- Each lid hinge of a pressure tank stands on one of these, above the tank's steel rim.
- Datum: the hinge pin's axis, at the middle of the hinge.
- The rim's top face is 18 mm below the axis and ends 30 mm behind it. The underside of the hinge's fixed leaf is 8 mm below the axis.
- That leaf is 60 mm wide and reaches 30 mm behind the axis. Two M6 screws pass through it into threads in the rim, 18 mm behind the axis and 18 mm to either side of the middle.
- The closed lid's rear edge is 2 mm in front of the axis.
- At 35 kPa in the tank the lid pulls the pin upward with 920 N.
- It is exposed to solvent vapour and wiped with ethanol.
- 800 a year.

The pad fills the 10 mm between rim and hinge leaf. What remains to choose is how far it reaches behind the screws. The lid pulls up in front of them, so the leaf tries to tip about the pad's rear edge.

The pad runs from 8 to 28 mm behind the pin, so the screws have 10 mm of support behind them. Together they carry 920 x 28 / 10 = 2,580 N, or 1,290 N each. On an M6 stress area of 20 mm² that is 64 MPa, which a stainless screw bears easily. A pad that ended close behind the screws would multiply that pull.

These sizes suit 20 x 10 mm flat bar: two saw cuts at the leaf's 60 mm width, then two 6.6 mm clearance holes along the middle. 304 needs no coating against ethanol or vapour, and there is no paint under the screws to creep and loosen them.

The model, in build123d:

```python
"""Hinge pad. z = 0 is its top face, 8 mm below the pin's axis; y runs rearward from that axis."""

from build123d import *

PIVOT_L = 60
PIVOT_HOLES = 18
PAD_T = 10
DOWN = (Align.CENTER, Align.CENTER, Align.MAX)
CUT = Mode.SUBTRACT
SIDES = (-1, 1)


def on(bases, *places):
    return [base * place for base in bases for place in places]


def holes(d, places, depth=30, top=0):
    with Locations(*on(places, Pos(0, 0, top))):
        Cylinder(d / 2, depth, align=DOWN, mode=CUT)


def block(x, y, z, mode=Mode.ADD):
    with Locations((x[0], y[0], z[0])):
        Box(x[1] - x[0], y[1] - y[0], z[1] - z[0], align=(Align.MIN,) * 3, mode=mode)


def span(size):
    return -size / 2, size / 2


with BuildPart() as pad:
    block(span(PIVOT_L), (PIVOT_HOLES - 10, PIVOT_HOLES + 10), (-PAD_T, 0))
    holes(6.6, [Pos(s * PIVOT_HOLES, PIVOT_HOLES, 0) for s in SIDES])

result = pad.part
```
